A pneumatic swivel drive with two parallel pistons needs a cap that closes one end of its body and takes in the air. Datum: joint face x = 0, outward +x, centre of the body's end y = z = 0.

- Bores: 25 mm at y ±16.2. The pistons come to 4.2 mm inside the joint.
- Body passages: 3 mm, at y ±21.5, z −15.6.
- Working ports: M5 at y ±10, z 0. Each feeds the bore on its own side and the passage on the opposite side; the circuits must not meet.
- Screws: M5 at y ±29, z ±13.5. A 3.5 mm hole at z 14 takes a locating pin.
- Body outline: 40 high, 66.4 wide at top and bottom, 72.6 at the shoulders, which are at z ±7.5.
- Switch slots beyond y ±31.5, z within ±8.15, stay open.
- Pressure 10 bar, one bore at a time: 491 N.
- 1,200 a year.

Two air circuits have to cross inside one plate. I run one cross drilling 3.3 mm from the joint and the other at 7.6 mm, so that they pass each other. They dip by 3° and 6° to go under the other circuit's port; the closer one clears it by about 1.4 mm. Steel balls of 3 mm close the outer ends.

These drillings are 42 and 47 mm deep. Beyond 28 mm they step down from 2.92 to 2 mm, which needs a long drill. I accept that, since each circuit has to reach across the cap.

It is milled from 6061 bar and anodised. A casting would still need every airway, thread and spigot machined.

Two spigots, 24.9 mm across and 4 mm long, centre the cap in the bores and carry O-rings. Small seats round the passage mouths take two more. The outline stays 0.2 mm inside the body's at top and bottom and comes out flush with it, within 0.02 mm, at the corners of the notches. These are 16.8 mm high, one on each side, and leave the switch slots open. An off-centre pin stops the cap going on upside down.

The part in build123d (millimetres):

```python
"""Port cap."""

from math import cos, radians, sin, tan
from build123d import *

BORE_Y = 16.2
BODY_H = 40
TOP_W = 66.4
SHOULDER_W = 72.6
CORNER_R = 1
PASSAGE_Y = 21.5
PASSAGE_Z = -15.6
CAP_SCREWS = [(y, z) for y in (-29, 29) for z in (-13.5, 13.5)]
THREAD_SINK = 0.3
KEY_Z = 14
KEY_TIGHT_D = 2.97
KEY_SEAT = 3.5
LEAD = 0.3  # chamfer at the mouth of a fit
CAP_T, CAP_INSET, NOTCH_Y, NOTCH_H = 10.5, 0.2, 31.3, 16.8
CAP_H = BODY_H - 2 * CAP_INSET
CAP_HEAD_D, CAP_HEAD = 9.5, 5.3
SPIGOT_D, SPIGOT_L, SPIGOT_GROOVE_D, SPIGOT_GROOVE_W, SPIGOT_GROOVE_X = 24.9, 4, 23, 1.6, -2.2
PASSAGE_SEAT_D, PASSAGE_SEAT = 5.5, 0.75
PORT_Y, PORT_TAP, PORT_DRILL, PORT_BORE = 10, 5.5, 7, 2.5  # M5 working ports
AIRWAY = 2
PLUGGED_D = 2.92
PLUGGED_DEPTH = 28
PLUGGED_SINK_D = 4.2
CROSS_Z, INNER_X, OUTER_X = -3.8, 3.3, 7.6  # two cross drillings that pass each other
INNER_DIP, OUTER_DIP = 3, 6  # degrees; each dips under the other circuit's port
INNER_END, OUTER_END = -10, 15  # where they reach the far bore
COARSE = {2.5: 0.45, 3: 0.5, 4: 0.7, 5: 0.8, 6: 1}
CLEARANCE = {5: 5.5, 6: 6.6}
UP = (0, 0, 1)


def polar(r, angle):
    return r * cos(radians(angle)), r * sin(radians(angle))


def half_section(outline):
    """The half section of a round piece from its (diameter, z) corners."""
    with BuildSketch(Plane.XZ) as section:
        Polygon(*[(d / 2, z) for d, z in outline], align=None)
    return section.sketch


def holes(places, way, steps):
    """Cuts a stepped hole, given as (diameter, depth) corners, from each place along way."""
    outline = [(0, 0), *steps] + [(0, steps[-1][1])] * (steps[-1][0] > 0)
    with BuildPart(mode=Mode.PRIVATE) as cutter:
        revolve(half_section(outline), Axis.Z)
    add([Plane(place, z_dir=way).location * cutter.part for place in places], mode=Mode.SUBTRACT)


def across(points, x):
    return [(x, y, z) for y, z in points]


def point_length(d):
    return d / 2 / tan(radians(59))


def plain(d, depth, start=0):
    return [(d, start), (d, depth)]


def drilled(d, depth, start=0):
    return [*plain(d, depth, start), (0, depth + point_length(d))]


def recess(d, depth, lead=LEAD):
    return [(d + 2 * lead, 0), *plain(d, depth, lead)]


def tapped(d, thread, depth, start=0):
    return [*plain(d, thread, start), *drilled(d - COARSE[d], depth, thread)]


def sunk(d, thread, depth):
    """A tapped hole with a small countersink."""
    return [(d + 2 * THREAD_SINK, 0), *tapped(d, thread, depth, THREAD_SINK)]


def key_seat():
    return recess(KEY_TIGHT_D, KEY_SEAT)


def groove(outside, d, middle, width):
    return [(outside, middle - width / 2), (d, middle - width / 2), (d, middle + width / 2), (outside, middle + width / 2)]


def cap_section():
    """The body's outline, a little smaller, with one notch a side that lets the switches into their slots."""
    with BuildSketch() as section:
        wide, top = SHOULDER_W / 2 - CAP_INSET, TOP_W / 2 - CAP_INSET
        side = [(top, -CAP_H / 2), (wide, -NOTCH_H / 2), (NOTCH_Y, -NOTCH_H / 2), (NOTCH_Y, NOTCH_H / 2), (wide, NOTCH_H / 2), (top, CAP_H / 2)]
        Polygon(*side, *[(-y, -z) for y, z in side], align=None)
        fillet([v for v in section.vertices() if abs(v.Y) > NOTCH_H], CORNER_R)
    return section.sketch


def cap_blank():
    """The cap before its ports and airways: two sealed spigots, four screw holes, and the seats of the passage seals and the locating pin."""
    with BuildPart(mode=Mode.PRIVATE) as spigot:
        revolve(half_section([(0, -SPIGOT_L), (SPIGOT_D - 2 * LEAD, -SPIGOT_L), (SPIGOT_D, LEAD - SPIGOT_L), *groove(SPIGOT_D, SPIGOT_GROOVE_D, SPIGOT_GROOVE_X, SPIGOT_GROOVE_W), (SPIGOT_D, 0), (0, 0)]), Axis.Z)
    with BuildPart(mode=Mode.PRIVATE) as cap:
        extrude(Plane.YZ * cap_section(), CAP_T)
        add([Plane((0, y, 0), z_dir=(1, 0, 0)).location * spigot.part for y in (-BORE_Y, BORE_Y)])
        holes(across(CAP_SCREWS, CAP_T), (-1, 0, 0), [*plain(CAP_HEAD_D, CAP_HEAD), *plain(CLEARANCE[5], CAP_T, CAP_HEAD)])
        holes([(0, y, PASSAGE_Z) for y in (-PASSAGE_Y, PASSAGE_Y)], (1, 0, 0), plain(PASSAGE_SEAT_D, PASSAGE_SEAT))
        holes([(0, 0, KEY_Z)], (1, 0, 0), key_seat())
    return cap.part


PAST, CAP_FOOT, CROSS_Y = 0.3, -CAP_H / 2, NOTCH_Y + 0.2
CROSSINGS = [(INNER_X, 1, INNER_DIP, INNER_END), (OUTER_X, -1, OUTER_DIP, OUTER_END)]


def cross_level(side, dip, y):
    return CROSS_Z - (CROSS_Y - side * y) * tan(radians(dip))


PORT_CAP_PLUGGED = [
    *[((x, side * CROSS_Y, CROSS_Z), (0, *polar(1, -90 - side * (90 - dip))), (CROSS_Y - side * end) / cos(radians(dip)) + PAST) for x, side, dip, end in CROSSINGS],
    *[((x, side * PASSAGE_Y, CAP_FOOT), UP, cross_level(side, dip, side * PASSAGE_Y) - CAP_FOOT + PAST) for x, side, dip, end in CROSSINGS],
]
PORT_CAP_LINKS = [
    *[((-SPIGOT_L, end, cross_level(side, dip, end)), (1, 0, 0), SPIGOT_L + x + PAST) for x, side, dip, end in CROSSINGS],
    *[((0, side * PASSAGE_Y, PASSAGE_Z), (1, 0, 0), x + PAST) for x, side, dip, end in CROSSINGS],
]


def airways(plugged, links):
    for mouth, way, depth in plugged:
        holes([mouth], way, [(PLUGGED_SINK_D, 0), *drilled(PLUGGED_D, min(depth, PLUGGED_DEPTH), (PLUGGED_SINK_D - PLUGGED_D) / 2)])
    for mouth, way, depth in [hole for hole in plugged if hole[2] > PLUGGED_DEPTH] + links:
        holes([mouth], way, drilled(AIRWAY, depth))


with BuildPart() as cap:
    add(cap_blank())
    ports = [(CAP_T, y, 0) for y in (-PORT_Y, PORT_Y)]
    holes(ports, (-1, 0, 0), sunk(5, PORT_TAP, PORT_DRILL))
    holes(ports, (-1, 0, 0), plain(PORT_BORE, CAP_T + SPIGOT_L))
    airways(PORT_CAP_PLUGGED, PORT_CAP_LINKS)

result = cap.part
```
